- Insulates a motor's coils from the steel of one stator slot. There are 12 slots, so 240,000 pieces a year.
- The steel stack is 75 mm long. Teeth are 10 mm wide with parallel flanks.
- Slot, measured from the motor's axis along each tooth's centre line: the lips begin at 40.2 mm with a 2.8 mm opening between them. They meet the flanks at 42.3 mm. The floor is two flats, each square to its tooth at 53 mm, that meet in the middle with a 2 mm radius.
- A needle lays 0.85 mm wire through the opening, so every tenth of a millimetre taken from the slot costs copper.
- A closing strip will later rest on the inside of both lips.
- Copper to steel round the slot's ends: at least 2.5 mm of creepage. The winding runs on a 400 V class amplifier, at class F temperatures.

A moulded liner would need walls several times thicker than film, and the slot has no room to give. I use polyester laminate of class F, 0.25 mm thick, creased from the reel and cut to length.

One piece runs from lip to lip round the whole slot, so there is no seam in the steel for a wire to find. It covers both lips as well, which gives the closing strip an insulated face to lie on.

The length is 81 mm, so 3 mm stands out at each end of the stack for the creepage. The creases have an inside radius of 0.3 mm and the bend in the floor has one of 2 mm, to suit the slot's. I leave 0.03 mm to the steel all round, so that the liner pushes in from the end. Varnish fills that gap later.

CAD program (CadQuery, mm):

```python
"""Slot liner."""

import math
import cadquery as cq

SHEETS = 150
SHEET_T = 0.5
STACK_L = SHEETS * SHEET_T
SLOTS = 12
STATOR_BORE = 80
TOOTH_W, TOOTH_TIP, TOOTH_NECK, YOKE = 10, 40.2, 42.3, 53  # the last three: from the axis
SLOT_OPENING = 2.8
LINER_T, LINER_R, CUFF = 0.25, 0.3, 3  # a liner stands 3 proud of the stack at both ends: the creepage to earth
LINER_L = STACK_L + 2 * CUFF
GLUE = 0.03


def outline(corners):
    """A closed outline through corners; a third number rounds that corner."""
    points = [c[:2] for c in corners]
    sketch = cq.Sketch().polygon(points + points[:1])
    for c in corners:
        if len(c) == 3:
            sketch = sketch.vertices(cq.selectors.NearestToPointSelector((c[0], c[1], 0))).fillet(c[2]).reset()
    return sketch


def beside(line, off):
    """A line of corners, moved by off to its left."""
    lefts = [cq.Vector(a[1] - b[1], b[0] - a[0]).normalized() for a, b in zip(line, line[1:])]
    shifts = [(a + b) * (off / (1 + a.dot(b))) for a, b in zip(lefts[:1] + lefts, lefts + lefts[-1:])]
    return [(c[0] + s.x, c[1] + s.y, *c[2:]) for c, s in zip(line, shifts)]


def folded(line, thick):
    """The section of a strip that lies to the left of a line and turns left; a third number is a fold's inside radius."""
    return outline([(x, y, *[r + thick for r in fold]) for x, y, *fold in line] + beside(line, thick)[::-1])


def slot_corners():
    """The slot between the tooth on +x and the next, as its punch cuts it."""
    half = math.radians(180 / SLOTS)
    lip = lambda x: x * math.tan(half) - SLOT_OPENING / 2 / math.cos(half)
    near = [(STATOR_BORE / 2 - 3, lip(STATOR_BORE / 2 - 3), 0.5), (TOOTH_TIP, lip(TOOTH_TIP), 0.3), (TOOTH_NECK, TOOTH_W / 2, 0.5), (YOKE, TOOTH_W / 2, 0.5)]
    c, s = math.cos(2 * half), math.sin(2 * half)
    return near + [(YOKE, YOKE * math.tan(half), 2)] + [(x * c + y * s, x * s - y * c, r) for x, y, r in reversed(near)]


def liner_line():
    """The outside of a slot liner, from one lip of the slot round to the other; x is the slot's middle."""
    c, s = math.cos(math.pi / SLOTS), math.sin(math.pi / SLOTS)
    lip, neck, heel, middle, *rest = [(x * c + y * s, y * c - x * s) for x, y, _ in slot_corners()[1:-1]]
    return beside([lip, (*neck, LINER_R), (*heel, LINER_R), (*middle, 2), (*rest[0], LINER_R), (*rest[1], LINER_R), rest[2]], GLUE)


liner = (
    cq.Workplane("XY")
    .workplane(offset=-LINER_L / 2)
    .placeSketch(folded(liner_line(), LINER_T))
    .extrude(LINER_L)
)

result = liner
```
